Each boot of a 600 g toy robot hides one drive wheel, which carries half the weight over smooth floors. It sits on a knurled 2 mm steel axle, pushed against a collar, with 10.5 mm from the collar to the next bearing. A soft tyre, 10 mm wide, 19.3 mm in bore and 24 mm outside when free, has to stay on it without glue, and the motor's underside is 13.4 mm from the axle's centre. A child who stops the wheel loads it with up to 0.17 N m. The yearly need is 200,000.

Two fits matter here: the tyre on the rim and the rim's hub on the axle. I mould the wheel in acetal, which is tough enough to be pressed over a knurl.

The rim is 20 mm across, so the tyre is stretched by 3.6 % and grips by itself. Stretched, it measures about 24.6 mm outside and clears the motor by just over 1 mm. The rim is 10 mm wide, like the tyre, which leaves 0.5 mm to the bearing.

The bore is 1.94 mm, 0.06 mm under the axle, with a lead-in at both ends. The hub is as long as the rim is wide, so nearly the full 10 mm grips and the wheel runs true.

Between hub and rim there is a 1.6 mm web in the middle, close to the rim's 1.5 mm, so the plastic cools evenly. The web's corners have 0.8 mm radii. Both faces are alike; the mould parts in the middle and the wheel fits either way round.

The part in CadQuery (millimetres):

```python
"""Wheel."""

import cadquery as cq

LEAD_IN = 0.3
COVE = 0.5
WHEEL_WIDE = 10
RIM_D = 20
WHEEL_WEB = 1.6
PIN_D = 2
PRESS_BORE = PIN_D - 0.06


def make_wheel():
    half, r, web, cove = WHEEL_WIDE / 2, RIM_D / 2, WHEEL_WEB / 2, COVE * WHEEL_WEB
    bore = PRESS_BORE / 2
    return (
        cq.Workplane("XZ")
        .polyline([
            (bore, 0),
            (r, 0),
            (r - 0.06, half),
            (r - 1.4, half),
            (r - 1.5, web),
            (2.7, web),
            (2.6, half),
            (bore + LEAD_IN, half),
            (bore, half - LEAD_IN),
        ])
        .close()
        .revolve(360, (0, 0), (0, 1))
        # coves where the web meets the rim and the hub
        .edges("%CIRCLE")
        .filter(lambda e: abs(e.Center().z - web) < 1e-3)
        .fillet(cove)
        .mirror("XY", union=True)
    )


result = make_wheel()
```
